A robot's helmet looks bare at the sides, and needs a round ear piece on each. The ears are purely visual, but children will pick at them.

The helmet is round about an upright axis. At the ear's centre height its radius is about 117 mm; 22 mm lower it is 113 mm, and 20 mm higher 118 mm. The ear's centre lies 18 degrees behind straight sideways. A tinted face panel comes within about 39 mm of that centre and must stay free, since it is peeled off for repairs.

The same piece should fit left and right. It is wiped with mild cleaner. We need 300 a year.

Fingernails find any gap, so the back of the ear must match a surface that curves both round the head and up it. I print it in PA12 powder and subtract the helmet's own shape, with 0.1 mm added for adhesive.

The front is a plain disc of 52 mm diameter. Its edge stays about 13 mm clear of the face panel, which can then be peeled off without touching the ear. The face stands 123 mm from the head's axis, about 6 mm proud at the middle. A 3 mm radius round the rim leaves nothing to hook a nail on.

The helmet is round, and the disc has no front or rear of its own. One shape therefore serves both sides. It does have a way up: the rim is about 5 mm thick at the top and 11 mm at the bottom, so glue it on with the thick edge down, or a gap opens behind it or the face tilts. It is painted white to match.

The part in build123d (millimetres):

```python
"""Ear. Along x from the head's axis; z is the height above the floor, with the ear's centre at 1340."""

import functools
from build123d import *

GLUE = 0.1
HEAD_EDGE_R = 6
HELMET = [(60, 1219), (70, 1238), (92, 1274), (113, 1318), (118, 1360), (111, 1405), (88, 1448), (50, 1479), (16, 1496), (0, 1502)]
HEAD_FOOT = HELMET[0][1]
EAR_D = 52
EAR_Z = 1340
EAR_OUT = 123


def rod(d, start, way, length):
    return Solid.make_cylinder(d / 2, length, Plane(start, z_dir=way))


@functools.cache
def helmet_body(wall):
    """The helmet, solid; wall: how far inside its skin."""
    skin = Edge.make_spline([Vector(*p) for p in HELMET])
    points = [skin @ (k / 16) + (skin % (k / 16)).rotate(Axis.Z, 90) * wall for k in range(16)] + [Vector(0, HELMET[-1][1] - wall)]
    start = points[0] - (skin % 0) * 10
    with BuildPart(mode=Mode.PRIVATE) as body:
        with BuildSketch(Plane.XZ) as half:
            with BuildLine():
                Spline(start, *points)
                Polyline(points[-1], (0, start.Y), start)
            make_face()
            split(bisect_by=Plane.XZ.offset(-HEAD_FOOT - wall), keep=Keep.BOTTOM)
            fillet(half.vertices().sort_by(Axis.X)[-1], HEAD_EDGE_R - wall)
        revolve()
    return body.part.rotate(Axis.Z, 50)


with BuildPart() as ear:
    add(rod(EAR_D, (EAR_OUT, 0, EAR_Z), (-1, 0, 0), 16))
    fillet(ear.edges().filter_by(GeomType.CIRCLE).sort_by(Axis.X)[-1], 3)
    add(helmet_body(-GLUE), mode=Mode.SUBTRACT)

result = ear.part
```
